Rear wall of a wafer lift's housing, carrying its guide wall and drive shelf. Datum: middle of the lower edge, inner face; x right from behind, z up.
- End plate below: M4 holes at x -47.5 and 44.5, 4 × 12 mm dowels at x -31.5 and 28.5, all 4.75 mm behind the datum.
- Guide wall: M4 threads at x 44.5, z 51.65, 167.65 and 283.65.
- Drive shelf: M4 threads at x -67.5 and 19, z 225.8; load 320 N, 74.5 mm forward.
- Circuit board: M3 studs, 6 mm long, at x -52.1 and 24.1, z 264.2 and 321.4.
- M3 tie mounts at (-55, 187.3), (-36, 147.3), (10, 147.3), (0, 179.3), (-66, 247.3).
- Cover from the front: inside 153.2 mm wide, top at z 335.7; spare M4 side holes at z 78.3 and 309.8, also 4.75 mm behind.
- Nothing may project behind.
- 100 a year.

Most of this plate's work is to hold other parts square and in place, so I mill it from aluminium 6061-T6 plate and anodise it. Flat faces and accurate holes then come from the same machining.

It is 152.4 × 335.3 mm, which leaves 0.4 mm to the cover at each side and at the top. A 2 mm chamfer round those inner edges leads the cover on.

The thickness is 9.5 mm because the lower edge must take M4 threads and 4 mm dowels: 2.75 mm of metal stays on either side of them. It also lets the wall and shelf screws sink 4.5 mm, so their 4 mm heads lie below the outer face with 5 mm of plate under them.

The dowel holes are 3.98 mm for a press fit and 8 mm deep, for dowels that enter 6 mm. The board's holes are drilled through and tapped 7 mm from inside, enough for the 6 mm studs. Four M4 threads in the side edges match the cover's spare holes.

The model, in OpenSCAD:

```openscad
// Back plate. Its origin is the middle of the lower edge on the outer face, with y into the housing:
// the brief's datum lies at y = BACK_T. TOP and the z values below count from the lift's feet, DECK below that edge.

$fn = 96;
eps = 0.01;

// turns that point z out of a face
DOWN = [180, 0, 0];
LEFT = [0, -90, 0];
RIGHT = [0, 90, 0];
BACK = [90, 0, 0];
FRONT = [-90, 0, 0];

// by thread size
PITCH = [[3, 0.5], [4, 0.7], [5, 0.8], [6, 1], [8, 1.25]];
CLEAR = [[3, 3.4], [4, 4.5], [5, 5.5], [6, 6.6]];

WIDTH = 152.4;
TOP = 378;
STOCK = 12.7;
BACK_T = 9.5;
FOOT_H = 30;
DECK = FOOT_H + STOCK;  // top of the end plate
HEIGHT = TOP - DECK;
AXIS_X = -1.5;  // middle of the lift
BACK_CORNER = 2.5;
SINK_D = 8.5;
SINK_DEPTH = 4.5;
BACK_SCREW_PITCH = 92;
BACK_SCREWS = [for (s = [-1, 1]) [AXIS_X + s * BACK_SCREW_PITCH / 2, BACK_T / 2]];
WALL_X = 44.5;
WALL_SCREW_PITCH = 116;
WALL_SCREW_Z = [for (k = [-1, 0, 1]) DECK + HEIGHT / 2 + k * WALL_SCREW_PITCH];
DOWEL_PITCH = 60;
BACK_DOWELS = [for (s = [-1, 1]) [AXIS_X + s * DOWEL_PITCH / 2, BACK_T / 2]];
DOWEL_D = 4;
DOWEL_DEPTH = 8;
DOWEL_FIT = 0.02;
DOWEL_TIGHT = DOWEL_D - DOWEL_FIT;
LONG_THREAD = 13;
COVER_THREAD = 8;
POST_THREAD = 7;
TIE_THREAD = 5.5;
SHELF_Z = 268.5;
SHELF_SCREW_X = [-67.5, 19];
COVER_LEAD = 2;  // chamfer on the back plate's inner edges
COVER_SIDE_Z = [121, 352.5];
DRIVER_AT = [-14, 335.5];  // x, z
DRIVER_HOLES = [76.2, 57.2];
DRIVER_POSTS = [for (a = [-1, 1], b = [-1, 1])
    [DRIVER_AT[0] + a * DRIVER_HOLES[0] / 2, DRIVER_AT[1] + b * DRIVER_HOLES[1] / 2]];
BACK_TIES = [[-55, 230], [-36, 190], [10, 190], [0, 222], [-66, 290]];  // x, z

// The plate's outline, drawn in at the sides and the top but not at the foot,
// and t thick from the outer face.
module layer(inset, t) {
    x = WIDTH / 2 - inset;
    z = HEIGHT - inset;
    c = BACK_CORNER - inset * (2 - sqrt(2));
    translate([0, t, 0])
        rotate([90, 0, 0])
            linear_extrude(t)
                polygon([[-x, 0], [x, 0], [x, z - c], [x - c, z], [c - x, z], [-x, z - c]]);
}

// Holes into the face that looks along out; pointed ones end in the drill's cone.
module holes(points, out, d, depth, pointed = false) {
    tip = pointed ? 0.3 * d : 0;
    for (p = points)
        translate(p)
            rotate(out)
                rotate_extrude()
                    polygon([[0, -depth - tip], [d / 2, -depth], [d / 2, eps], [0, eps]]);
}

// Blind threads, drilled three pitches deeper.
module tapped(points, out, d, depth) {
    pitch = lookup(d, PITCH);
    holes(points, out, d, depth);
    holes(points, out, d - pitch, depth + 3 * pitch, pointed = true);
}

module counterbored(points, out, d, through, sink_d = SINK_D, sink_depth = SINK_DEPTH) {
    holes(points, out, lookup(d, CLEAR), through + eps);
    holes(points, out, sink_d, sink_depth);
}

difference() {
    hull() {
        layer(0, BACK_T - COVER_LEAD);
        layer(COVER_LEAD, BACK_T);
    }

    counterbored([for (z = WALL_SCREW_Z) [WALL_X, 0, z - DECK]], BACK, 4, BACK_T);
    counterbored([for (x = SHELF_SCREW_X) [x, 0, SHELF_Z - DECK]], BACK, 4, BACK_T);

    // The driver board's standoffs: drilled through, tapped from inside
    posts = [for (p = DRIVER_POSTS) [p[0], BACK_T, p[1] - DECK]];
    holes(posts, FRONT, 3 - lookup(3, PITCH), BACK_T + eps);
    holes(posts, FRONT, 3, POST_THREAD);

    tapped([for (z = COVER_SIDE_Z) [-WIDTH / 2, BACK_T / 2, z - DECK]], LEFT, 4, COVER_THREAD);
    tapped([for (z = COVER_SIDE_Z) [WIDTH / 2, BACK_T / 2, z - DECK]], RIGHT, 4, COVER_THREAD);

    // Fixings of the end plate and the tie mounts
    tapped([for (p = BACK_SCREWS) [p[0], p[1], 0]], DOWN, 4, LONG_THREAD);
    holes([for (p = BACK_DOWELS) [p[0], p[1], 0]], DOWN, DOWEL_TIGHT, DOWEL_DEPTH, pointed = true);
    tapped([for (p = BACK_TIES) [p[0], BACK_T, p[1] - DECK]], FRONT, 3, TIE_THREAD);
}
```
